Design the closing piece of a 50 mm valve for hot and cold water, 1,500 a year. It must be lifted by the flow and fall shut by its own weight, yet be held shut by a stem from above. Heights are from the top of the seat. The seat has a 45° cone, 60 mm across at 0 and 58 mm at −1 mm, and a 12 mm guide hole on its axis from −10 to −28 mm. The stem's end is 21 mm across and slightly domed. Its tip stands at +8 mm when screwed shut and up to 15 mm higher when open, and a 29 mm collar begins 35 mm above the tip. The piece must stay guided at both ends wherever the stem stands. The stem pushes with up to 11 kN. Everything passes through a 75 mm neck.

The disc needs guidance above and below but must seat freely, so only the lower guide is close. It is phosphor bronze, sand cast upright and turned all over. Cone and pin are cut in one chucking to share an axis.

The 45° cone runs from 52 to 64 mm and covers the seat's narrow band with room for wear. The pin is 11.75 mm, with 0.25 mm of play. At 44 mm long it still passes right through the guide at full lift.

Above is a socket, 22 mm in bore and 30 mm deep. With the stem raised 15 mm and the disc down, 15 mm of stem is still inside. The 1 mm of play there lets the seat alone centre the disc. The socket's floor is flat for the domed tip and stands 12 mm above the disc's underside. A 4 mm hole across the socket lets water in, so the disc can fall, and out again as it rises.

CAD program (CadQuery, mm):

```python
"""Disc. Heights are from its flat underside, which lies 4 mm below the top of the seat when shut."""

import cadquery as cq

CORE_ROUND = 3
BREAK = 1
LOOSE = 0.25
STEM_D = 22
GUIDE_BORE = 12
DISC_D, DISC_FACE_D, DISC_RIM, PIN_L = 64, 52, 10, 44
SOCKET_D, SOCKET_FLOOR, SOCKET_DEPTH, VENT_D, VENT_UP = 32, 12, 30, 4, 4
PIN_D = GUIDE_BORE - LOOSE
SOCKET_TOP = SOCKET_FLOOR + SOCKET_DEPTH
SOCKET_BORE = [(STEM_D / 2 + BREAK, SOCKET_TOP), (STEM_D / 2, SOCKET_TOP - BREAK), (STEM_D / 2, SOCKET_FLOOR)]

disc = (
    cq.Workplane("XZ")
    .moveTo(0, -PIN_L)
    .lineTo(PIN_D / 2 - BREAK, -PIN_L)
    .lineTo(PIN_D / 2, BREAK - PIN_L)
    .lineTo(PIN_D / 2, -CORE_ROUND)
    .tangentArcPoint((CORE_ROUND, CORE_ROUND))
    .lineTo(DISC_FACE_D / 2, 0)
    .lineTo(DISC_D / 2, (DISC_D - DISC_FACE_D) / 2)
    .lineTo(DISC_D / 2, DISC_RIM - BREAK)
    .lineTo(DISC_D / 2 - BREAK, DISC_RIM)
    .lineTo(SOCKET_D / 2 + CORE_ROUND, DISC_RIM)
    .tangentArcPoint((-CORE_ROUND, CORE_ROUND))
    .lineTo(SOCKET_D / 2, SOCKET_TOP - BREAK)
    .lineTo(SOCKET_D / 2 - BREAK, SOCKET_TOP)
    .lineTo(0, SOCKET_TOP)
    .close()
    .revolve(360, (0, 0, 0), (0, 1, 0))
)

socket = (
    cq.Workplane("XZ")
    .polyline([(0, SOCKET_TOP), *SOCKET_BORE, (0, SOCKET_FLOOR)])
    .close()
    .revolve(360, (0, 0, 0), (0, 1, 0))
)

vent = (
    cq.Workplane("XZ", origin=(0, 0, SOCKET_FLOOR + VENT_UP))
    .circle(VENT_D / 2)
    .extrude(DISC_D / 2, both=True)
)

result = disc.cut(socket).cut(vent)
```
